Four of these, 2,400 a year, join the two body shells of a restaurant robot to its steel frame at the waist. From the top of a steel plate with an M5 thread, each position has first the lower shell's nylon top, 4 mm thick with a 10.5 mm hole, and then the upper shell's nylon floor, also 4 mm thick, with an 18.5 mm hole; the lower shell must be held for good, while the upper one is lowered on afterwards, blind, and only needs to be centred. If someone lifts the robot by its lower shell, each position takes about 110 N upward.

Nylon creeps under a tight screw, so the screw's pull should go through metal. A 10 mm shank, 4 mm long, stands on the steel plate inside the lower shell's hole and takes it.

Above it, an 18 mm collar holds the lower shell down. It bears on about 168 mm² of nylon, so lifting the robot presses it with only 0.7 MPa.

The same collar centres the upper shell, with 0.25 mm of play all round. It is 7 mm high, so it stands 3 mm above that shell's floor, and its top edge has a 1 mm chamfer that finds the hole when nobody can see it.

The bore is 5.5 mm for the M5 screw. Everything is round and on one axis, so the bush is turned from 6061 aluminium bar, which cuts fast and doesn't rust, and tumbled to take off the burrs.

CAD program (build123d, mm):

```python
"""Waist bush. Its shank takes the screw's pull off the nylon, and its collar leads into the torso's floor."""

from build123d import *

WALL = 4
WAIST_SHANK = 10
WAIST_COLLAR = (18, 7)
CLEAR = {3: 3.4, 4: 4.5, 5: 5.5, 6: 6.6, 8: 8.5}
LEAD_IN = 0.5


def turned(profile):
    """A solid of revolution about Z from (diameter, z) corners."""
    with BuildPart() as solid:
        with BuildSketch(Plane.XZ):
            with BuildLine():
                Polyline(*[(d / 2, z) for d, z in profile], close=True)
            make_face()
        revolve(axis=Axis.Z)
    return solid.part


WAIST_BUSH_L = WALL + WAIST_COLLAR[1]

collar, c = WAIST_COLLAR[0], 2 * LEAD_IN

result = turned([(CLEAR[5], 0), (WAIST_SHANK - 2 * LEAD_IN, 0), (WAIST_SHANK, LEAD_IN), (WAIST_SHANK, WALL), (collar, WALL), (collar, WAIST_BUSH_L - c),
               (collar - 2 * c, WAIST_BUSH_L), (CLEAR[5], WAIST_BUSH_L)])
```
